Driving one track of a duct crawler, this pulley turns a section L timing belt (pitch 9.525 mm, 24.6 to 26.2 mm wide) on 34 teeth at 49 rpm, with 12 N m at the peak, 190 N of wheel load and 150 N sideways at the tread. A 20 mm sleeve on the shaft bears on its inner face, the datum; from there outward come a shaft hexagon of 14 mm across flats and a shaft head 19 mm across and 2.5 mm thick, which ends at 14 mm, while the belt's middle runs at 13.5 mm. Each side takes a 2 mm belt flange on six M5 screws on a 74 mm circle, six M3 screws on a 25 mm radius behind the pulley must be reachable with a key, and 240 are needed a year in a dusty, wet duct.

At 240 a year I turn the pulley from 6061-T6, mill its windows and teeth, and broach its hexagon. Black anodising keeps wash water off the metal.

It is 27 mm wide, to give the widest belt play. The hexagon bears over about 11 mm and sees some 32 MPa at its corners under 12 N m. 

The outer side is dished 13 mm deep down to the 14 mm hub, which takes out metal and sinks the shaft head. Six windows let a key reach the M3 screws behind. The spokes between them widen toward the rim, where each holds M5 threads from both faces.

The grooves are milled half from each face. Thirty-four grooves and six spokes coincide at two spokes only, so spokes can't index the second half. A 4 mm reamed hole, covered by the outer flange, does.

CAD program (CadQuery, mm):

```python
"""Drive pulley."""

from math import asin, cos, degrees, hypot, pi, radians, sin, tan
import cadquery as cq

BELT_PITCH = 9.525
CORD_DEPTH = 0.38
FLANK = 20
PULLEY_TEETH, PULLEY_W = 34, 27  # the belt is sold 24.6 to 26.2 wide, and ISO 5294 asks 26.7 between flanges
PITCH_R = PULLEY_TEETH * BELT_PITCH / (2 * pi)
PULLEY_R = PITCH_R - CORD_DEPTH
GROOVE_DEPTH, GROOVE_W, GROOVE_TIP_R = 2.9, 5.2, 0.8
GROOVE_ROOT_R = 1.55  # rounder than the standard's root
SPOKES = 6
HUB_L, HUB_R, DISH_FLOOR_R, DISH_R, DISH_ROOT, SPOKE_EDGE = 14, 13.5, 14.5, 32, 2.5, 1
WINDOW_R, WINDOW_OUTER_W, WINDOW_INNER_W, WINDOW_CORNER = 39.5, 26.5, 8, 3.2
FLANGE_SCREW_R = 37
FLANGE_THREAD = 10
CLOCK_D, CLOCK_L, CLOCK_AT = 4, 6, (0, -45)  # one reamed hole under the outer flange clocks the two halves of the grooves to each other
SHAFT_HEAD_D = 19
SHAFT_HEAD_T = 2.5
SHAFT_HEAD_PLAY = 0.2
HEX_FLATS = 14
PITCHES = {2: 0.4, 3: 0.5, 4: 0.7, 5: 0.8, 6: 1}


def drill_point(d):
    return d / 2 * tan(radians(20))


def polar(r, angle):
    return r * cos(radians(angle)), r * sin(radians(angle))


WINDOW_ANGLE = degrees(asin(WINDOW_OUTER_W / 2 / WINDOW_R))


def groove_cutter(outside=1):
    """One pulley groove, on the +x axis; outside carries its flanks on past the rim."""
    lean, rim = tan(radians(FLANK)), (PULLEY_R ** 2 - GROOVE_W ** 2 / 4) ** 0.5
    root = GROOVE_W / 2 - (rim - PULLEY_R + GROOVE_DEPTH) * lean
    half = [(rim + outside, -GROOVE_W / 2 - outside * lean), (PULLEY_R - GROOVE_DEPTH, -root)]
    return (
        cq.Workplane("XY")
        .polyline(half + [(x, -y) for x, y in reversed(half)])
        .close()
        .extrude(PULLEY_W)
        .edges("|Z and <X")
        .fillet(GROOVE_ROOT_R)
        .val()
    )


def window_cutter():
    """The opening between two spokes, on the +x axis."""
    return (
        cq.Workplane("XY")
        .moveTo(HUB_R, -WINDOW_INNER_W / 2)
        .lineTo(*polar(WINDOW_R, -WINDOW_ANGLE))
        .threePointArc((WINDOW_R, 0), polar(WINDOW_R, WINDOW_ANGLE))
        .lineTo(HUB_R, WINDOW_INNER_W / 2)
        .close()
        .extrude(PULLEY_W)
        .edges("|Z")
        .fillet(WINDOW_CORNER)
        .val()
    )


def dish_cutter():
    """What is turned out of a pulley's outer side; x is the radius, y the height."""
    # the dish's arc leaves the outer side tangentially and would meet the floor at DISH_FLOOR_R
    drop = PULLEY_W - HUB_L
    arc_r = ((DISH_R - DISH_FLOOR_R) ** 2 + drop ** 2) / (2 * drop)
    arc_y = PULLEY_W - arc_r
    # the root's round touches the floor and the arc
    root_y = HUB_L + DISH_ROOT
    root_x = DISH_R - ((arc_r + DISH_ROOT) ** 2 - (root_y - arc_y) ** 2) ** 0.5
    t = DISH_ROOT / (arc_r + DISH_ROOT)
    touch = (root_x + t * (DISH_R - root_x), root_y + t * (arc_y - root_y))
    return (
        cq.Workplane("XZ")
        .moveTo(0, PULLEY_W)
        .lineTo(0, HUB_L)
        .lineTo(root_x, HUB_L)
        .tangentArcPoint(touch, relative=False)
        .tangentArcPoint((DISH_R, PULLEY_W), relative=False)
        .close()
        .revolve(360, (0, 0), (0, 1))
    )


def clock_hole():
    """The reamed hole, with the drill's point at its end."""
    drill_d, drill_l = CLOCK_D - 0.2, CLOCK_L + 0.6
    return (
        cq.Workplane("XZ", origin=(*CLOCK_AT, PULLEY_W))
        .polyline([
            (0, 0),
            (CLOCK_D / 2, 0),
            (CLOCK_D / 2, -CLOCK_L),
            (drill_d / 2, -CLOCK_L),
            (drill_d / 2, -drill_l),
            (0, -drill_l - drill_point(drill_d)),
        ])
        .close()
        .revolve(360, (0, 0), (0, 1))
    )


def pulley_blank():
    """The pulley before its hexagon and the shaft head's recess are cut. z = 0 is the inner face; a spoke and a groove lie on +x."""
    groove, window = groove_cutter(), window_cutter()
    inner_side = cq.Workplane("XY")
    outer_side = cq.Workplane("XY", origin=(0, 0, PULLEY_W))

    # toothed rim
    pulley = (
        cq.Workplane("XY")
        .circle(PULLEY_R)
        .extrude(PULLEY_W)
        .polarArray(0, 0, 360, PULLEY_TEETH)
        .eachpoint(lambda loc: groove.moved(loc), combine="cut")
    )
    pulley = (
        pulley.edges("|Z")
        .filter(lambda e: hypot(e.Center().x, e.Center().y) > PULLEY_R - 0.01)
        .fillet(GROOVE_TIP_R)
    )

    # dish and spokes, with the windows' outer edges rounded
    pulley = (
        pulley.cut(dish_cutter())
        .polarArray(0, 180 / SPOKES, 360, SPOKES)
        .eachpoint(lambda loc: window.moved(loc), combine="cut")
    )
    pulley = (
        pulley.faces()
        .filter(lambda f: abs(f.normalAt().z) < 1e-6 and hypot(f.Center().x, f.Center().y) < WINDOW_R)
        .edges()
        .filter(lambda e: min(e.startPoint().z, e.endPoint().z) > HUB_L / 2)
        .fillet(SPOKE_EDGE)
    )

    # flange screws, threaded from both sides
    pulley = (
        pulley.copyWorkplane(outer_side)
        .polarArray(FLANGE_SCREW_R, 0, 360, SPOKES)
        .cboreHole(5 - PITCHES[5], 5, FLANGE_THREAD)
        .copyWorkplane(inner_side)
        .polarArray(FLANGE_SCREW_R, 0, 360, SPOKES)
        .circle(5 / 2)
        .cutBlind(FLANGE_THREAD)
    )
    return pulley.cut(clock_hole())


shaft_head = (
    cq.Workplane("XY", origin=(0, 0, HUB_L))
    .circle((SHAFT_HEAD_D + SHAFT_HEAD_PLAY) / 2)
    .extrude(-SHAFT_HEAD_T)
)
hexagon = cq.Workplane("XY").polygon(6, HEX_FLATS / cos(radians(30))).extrude(HUB_L)

result = pulley_blank().cut(shaft_head).cut(hexagon)
```
